Design the large gear of the first reduction in a robot's base joint, 300 a year. It sits on the end face of a reducer's hollow input shaft, which offers an 80 mm pilot 5 mm high and six M6 threads on a 93 mm circle, and it meshes with a 28-tooth, module 2 pinion whose axis is 120 mm away and whose teeth, thinned by 0.06 mm for backlash, reach from 1 mm below to 17 mm above that face. It turns at up to 1225 rpm and passes 27 N m, with peaks of 54 N m, in both directions; backlash should be about 0.12 mm. It runs in oil in a round chamber of 194 mm diameter, from 4 mm below the face to 20 mm above it, and a fixed 70 mm tube passes through its middle.

A centre distance of 120 mm and a 28-tooth pinion fix the wheel at 92 teeth of module 2. Its tip diameter is 188 mm, which leaves 3 mm to the chamber wall.

At peak torque the tooth force is 54/0.092 = 590 N, or 37 N for each millimetre of the 16 mm face. That is light for this module. So I use 42CrMo4 tempered before cutting and hob the teeth to final size. No quench follows, and a ring this thin stays round without grinding. The teeth are thinned by 0.06 mm, which with the pinion's 0.06 mm makes the 0.12 mm backlash.

The blank is turned with a 160 mm dish, which leaves an 8 mm web and a rim 9.5 mm thick under the tooth roots. This takes weight off a fast-turning part, and the M6 screw heads sit 2 mm below the rim's face. The 80 mm bore centres the wheel on the pilot, and six plain holes take the screws.

The part in CadQuery (millimetres):

```python
"""A1 wheel."""

import math
import cadquery as cq

LEAD_IN = 0.5
CLEARANCE = {3: 3.4, 4: 4.5, 5: 5.5, 6: 6.6, 8: 9, 10: 11}


def polar(radius, degrees):
    return radius * math.cos(math.radians(degrees)), radius * math.sin(math.radians(degrees))


A1_MODULE = 2
A1_WHEEL_TEETH = 92
A1_BACKLASH = 0.12
WHEEL_WIDTH, WHEEL_WEB, WHEEL_BORE, WHEEL_DISH = 16, 8, 80, 160
SCREW_SIZE, SCREW_COUNT, SCREW_CIRCLE = 6, 6, 93


def gear_outline(module, teeth, backlash):
    """An involute spur gear of 20 degrees, with a tooth on the x axis."""
    pitch = module * teeth / 2
    base, tip, root = pitch * math.cos(math.radians(20)), pitch + module, pitch - 1.25 * module
    middle = (root + tip) / 2

    def involute(r):
        angle = math.acos(base / r)
        return math.tan(angle) - angle

    def flank(r, tooth, side):
        half = (math.pi * module - backlash) / (4 * pitch) + involute(pitch) - involute(r)
        return polar(r, math.degrees(math.tau * tooth / teeth + side * half))

    outline = cq.Workplane("XY").moveTo(*flank(root, 0, -1))
    for k in range(teeth):
        outline = (
            outline.threePointArc(flank(middle, k, -1), flank(tip, k, -1))
            .threePointArc(flank(tip, k, 0), flank(tip, k, 1))
            .threePointArc(flank(middle, k, 1), flank(root, k, 1))
            .lineTo(*flank(root, k + 1, -1))
        )
    return outline.close()


wheel = gear_outline(A1_MODULE, A1_WHEEL_TEETH, A1_BACKLASH).extrude(WHEEL_WIDTH)

# dish
wheel = (
    wheel.faces(">Z")
    .workplane(origin=(0, 0, 0))
    .circle(WHEEL_DISH / 2)
    .cutBlind(WHEEL_WEB - WHEEL_WIDTH)
)

# bore, with a lead-in
wheel = wheel.faces(">Z").workplane(origin=(0, 0, 0)).hole(WHEEL_BORE)
wheel = wheel.faces("<Z").edges(cq.selectors.NearestToPointSelector((0, 0, 0))).chamfer(LEAD_IN)

# clearance holes of the screws
wheel = (
    wheel.faces(">Z")
    .workplane(origin=(0, 0, 0))
    .polarArray(SCREW_CIRCLE / 2, 0, 360, SCREW_COUNT)
    .hole(CLEARANCE[SCREW_SIZE])
)

result = wheel
```
